Users of a welding robot mount a gas valve, with its hoses, on the turning column. The bracket carries it over the upright base motor. Coordinates are x forward and y left of the turning axis, and z above the floor.

- The valve weighs 3 kg and takes two M5 screws, 120 mm apart along x, near y = 8.
- The column offers a milled vertical face at y = 166, from x = −38 to 84 and z = 220 to 264, thick enough for M8 threads.
- The base motor is 100 mm square, centred on the axis, and ends at z = 504.
- A second motor lies along y beyond x = 130, between z = 350 and 450.
- Hoses rub on the bracket, spatter lands on it, and hands reach past its edges.
- 1,500 are needed each year.

The load is small but sits far from its fixing: 30 N × 160 mm = 4.8 N m. In 4.76 mm sheet, across the upper screw holes, that gives about 12 MPa, so stiffness and room decide the shape.

A single strip, laser-cut and folded four times, rises from the column's face, steps inward at height 524, rises again and forms a top at 594. The motor below keeps more than 80 mm under the top. A lip 66 mm deep stiffens the free edge.

The upright widens from 122 mm at the foot to 168 mm at the shelf. Its slanted edge stays about 13 mm clear of the second motor. Four M8 holes on 98 × 20 mm fit the milled face, and two 5.5 mm holes take the valve.

Rubbing hoses would wear through paint, so the sheet is stainless and left bare. Its cut edges are broken by 0.35 mm, but only along the outline: at a square corner the short edge across the sheet would stay sharp. A hand can meet the lip's two lower corners, so both are rounded to a radius of 4 mm, like those of the foot.

CAD program (build123d, mm):

```python
"""Column bracket."""

import math
from typing import NamedTuple
from build123d import *

X, Y, Z = Vector(1, 0, 0), Vector(0, 1, 0), Vector(0, 0, 1)
PITCH = {3: 0.5, 4: 0.7, 5: 0.8, 6: 1, 8: 1.25, 10: 1.5, 16: 1.5, 32: 1.5}
CLEARANCE = {3: 3.4, 4: 4.5, 5: 5.5, 6: 6.6, 8: 9}
LOCK_WASHER = 0.7
EDGE_BREAK = 0.35  # on cut edges that a hand meets


def facing(origin, normal, across=None):
    """A plane at origin whose z is normal."""
    return Plane(origin, across or (Z if abs(normal.X) > 0.99 else X), normal)


def corners(x, y):
    return [(x, y), (-x, y), (-x, -y), (x, -y)]


def within(plane, local):
    return Plane(plane.location * local.location)


class Holes(NamedTuple):
    """Like holes that go in from the plane at. kind: through, flat (bottomed), tap, tap through or ream."""
    at: Plane
    points: list
    d: float
    depth: float
    kind: str = "through"

    @property
    def pilot(self):
        """Diameter and full depth of the tap drill."""
        return round(self.d - PITCH[self.d] + 0.01, 1), self.depth + 2 * PITCH[self.d]


class Bolts(NamedTuple):
    """Like screws of one link. Their heads, or their lock washers, bear on the plane at, and they clamp a thickness of grip."""
    name: str
    link: str
    at: Plane
    points: list
    d: int
    length: float
    grip: float
    standard: str = "ISO4762"
    washer: float = 0

    def clear(self, depth=None, skip=0):
        return Holes(self.at.offset(-skip), self.points, CLEARANCE[self.d], depth or self.grip - skip)

    def sunk(self, d, depth):
        return Holes(self.at.offset(depth), self.points, d, depth, "flat")

    def tapped(self, through=None):
        depth = through or math.ceil(self.length - self.grip + 1.5 * PITCH[self.d])
        return Holes(self.at.offset(-self.grip), self.points, self.d, depth, "tap through" if through else "tap")

    @property
    def places(self):
        return [FRAME[self.link] * self.at.location * Pos(*point) for point in self.points]

    @property
    def copies(self):
        return [f"{self.name}-{k + 1}" for k in range(len(self.points))]

    @property
    def washers(self):
        return [copy.replace("screw", "lock washer") for copy in self.copies if self.washer]


class Panel(NamedTuple):
    """A flat of sheet metal: outline (counter-clockwise), holes (x, y, d), windows, and flanges (from, to, angle, panel).
    A flange's panel has its origin at 'to', x toward 'from' and y away from the bend."""
    outline: list
    holes: list = []
    windows: list = []
    flanges: list = []


def box_outline(x0, y0, x1, y1, r=0):
    return [(x0, y0, r), (x1, y0, r), (x1, y1, r), (x0, y1, r)]


SHOULDER_X = 180
SHOULDER_Z = 400
LINK_LENGTH = 600
ELBOW_OFFSET = 120
FOREARM = 620
A2_POSE, A3_POSE, A5_POSE = 8, -2, 5  # from link upright, forearm square to it, hand straight
LINK = Pos(SHOULDER_X, 0, SHOULDER_Z) * Rot(0, A2_POSE, 0)
ARM = LINK * Pos(0, 0, LINK_LENGTH) * Rot(0, A3_POSE, 0) * Pos(0, 0, ELBOW_OFFSET)
WRIST = ARM * Pos(FOREARM, 0, 0)
HAND = WRIST * Rot(0, A5_POSE, 0)
FRAME = {"base": Location(), "column": Location(), "link": LINK, "arm": ARM, "fork": WRIST, "swivel": HAND, "flange": HAND, "A4 rotor": ARM, "A5 rotor": ARM, "A5 input": WRIST, "A6 input": HAND}
DISC_FROM = 220
BRACKET_Y = 166
BRACKET_PAD = (-38, 84, 264)
BRACKET_SHEET, BRACKET_X, BRACKET_SHELF, BRACKET_TOP, BRACKET_STEP_Y, BRACKET_LIP_Y, BRACKET_LIP = 4.76, (-44, 124), 524, 594, 62, -45, 66
BRACKET_BOLTS = Bolts("Bracket screw", "column", facing((23, BRACKET_Y + BRACKET_SHEET, 242), Y), corners(49, 10), 8, 20, BRACKET_SHEET, washer=LOCK_WASHER)


def outline(points):
    """A polygon through (x, y) or (x, y, corner radius)."""
    face = Face(Wire.make_polygon([p[:2] for p in points]))
    for x, y, r in (p for p in points if len(p) > 2 and p[2]):
        face = face.fillet_2d(r, [face.vertices().sort_by_distance((x, y, 0))[0]])
    return face


def wrap(circles, grow=0):
    """The outline that a band takes counter-clockwise round circles (x, y, r); a negative radius presses it in."""
    circles = [(Vector(x, y), r + grow) for x, y, r in circles]
    if len(circles) == 1:
        return Face(Wire.make_circle(circles[0][1], Plane(circles[0][0])))
    pairs = list(zip(circles, circles[1:] + circles[:1]))
    normals = [(b - a).normalized().rotate(Axis.Z, -math.degrees(math.acos((ra - rb) / (b - a).length))) for (a, ra), (b, rb) in pairs]
    edges = []
    for k, ((a, ra), (b, rb)) in enumerate(pairs):
        before, after = normals[k - 1], normals[k]
        edges += [Edge.make_tangent_arc(a + before * ra, Z.cross(before), a + after * ra), Edge.make_line(a + after * ra, b + after * rb)]
    return Face(Wire(edges))


def disc(r, x=0, y=0):
    return wrap([(x, y, r)])


def pad(face, at, start, end, mode=Mode.ADD):
    """Extrudes a sketch on the plane at, between two heights."""
    extrude(at.offset(start) * face, end - start, dir=at.z_dir, mode=mode)


def flange_plane(at, start, end):
    return within(at, Plane((*end, 0), Vector(*start) - Vector(*end), Z))


def bent(at, start, end, angle, thick):
    """The plane of the flange that is folded up from that edge of a panel."""
    height = 2 * thick if angle > 0 else -thick
    return Plane(flange_plane(at, start, end).location * Pos(0, 0, height) * Rot(angle, 0, 0) * Pos(0, 0, -height))


def fold(panel, thick, at=Plane.XY):
    """Adds a panel that lies on the plane at, and its flanges. The inner bend radius is one thickness."""
    openings = [*(disc(d / 2, x, y) for x, y, d in panel.holes), *map(outline, panel.windows)]
    pad(Face(outline(panel.outline).outer_wire(), [face.outer_wire() for face in openings]), at, 0, thick)
    for start, end, angle, child in panel.flanges:
        edge, height = flange_plane(at, start, end), 2 * thick if angle > 0 else -thick
        cut_end = within(edge, Plane.XZ) * outline(box_outline(0, 0, math.dist(start, end), thick))
        revolve(cut_end, Axis(edge.offset(height).origin, edge.x_dir * math.copysign(1, angle)), abs(angle))
        fold(child, thick, bent(at, start, end, angle, thick))


def break_cut_edges(thick):
    """Breaks both edges along the outline of a piece of sheet."""
    across = lambda edge: abs(edge.length - thick) < 0.01
    cut = [face for face in faces() if any(map(across, face.edges()))]
    chamfer([edge for face in cut for edge in face.edges() if not across(edge) and not edge.is_closed], EDGE_BREAK)


def holes_on(plane, *patterns):
    """Holes as a panel on that plane lists them."""
    return [(*tuple(plane.to_local_coords(holes.at.from_local_coords(point)))[:2], holes.d) for holes in patterns for point in holes.points]


def bracket_panel():
    """The upright of the stainless bracket, then shelf, riser, top and lip."""
    t, width = BRACKET_SHEET, BRACKET_X[1] - BRACKET_X[0]
    strip = lambda length, angle=0, child=None, holes=(): Panel(box_outline(0, 0, width, length), holes, [], [((width, length), (0, length), angle, child)] if child else [])
    across = BRACKET_STEP_Y - BRACKET_LIP_Y - 4 * t
    depth = BRACKET_LIP - 2 * t
    lip = Panel([(0, 0), (width, 0), (width, depth, 4), (0, depth, 4)])  # a hand meets its lower corners
    top = strip(across, -90, lip, [(x, across / 2, 5.5) for x in (24, width - 24)])
    shelf = strip(BRACKET_Y - BRACKET_STEP_Y - 2 * t, 90, strip(BRACKET_TOP - BRACKET_SHELF - 3 * t, -90, top))
    at, (rear, front) = facing((0, BRACKET_Y, 0), Y, -X), [(-x, BRACKET_SHELF - 2 * t) for x in BRACKET_X]
    rim = [(-BRACKET_PAD[1], DISC_FROM, 4), (-BRACKET_PAD[0], DISC_FROM, 4), (rear[0], rear[1] - 16), rear, front, (front[0], front[1] - 16)]
    return Panel(rim, holes_on(at, BRACKET_BOLTS.clear()), [], [(rear, front, -90, shelf)]), t, at


with BuildPart() as bracket:
    fold(*bracket_panel())
    break_cut_edges(BRACKET_SHEET)

result = bracket.part
```
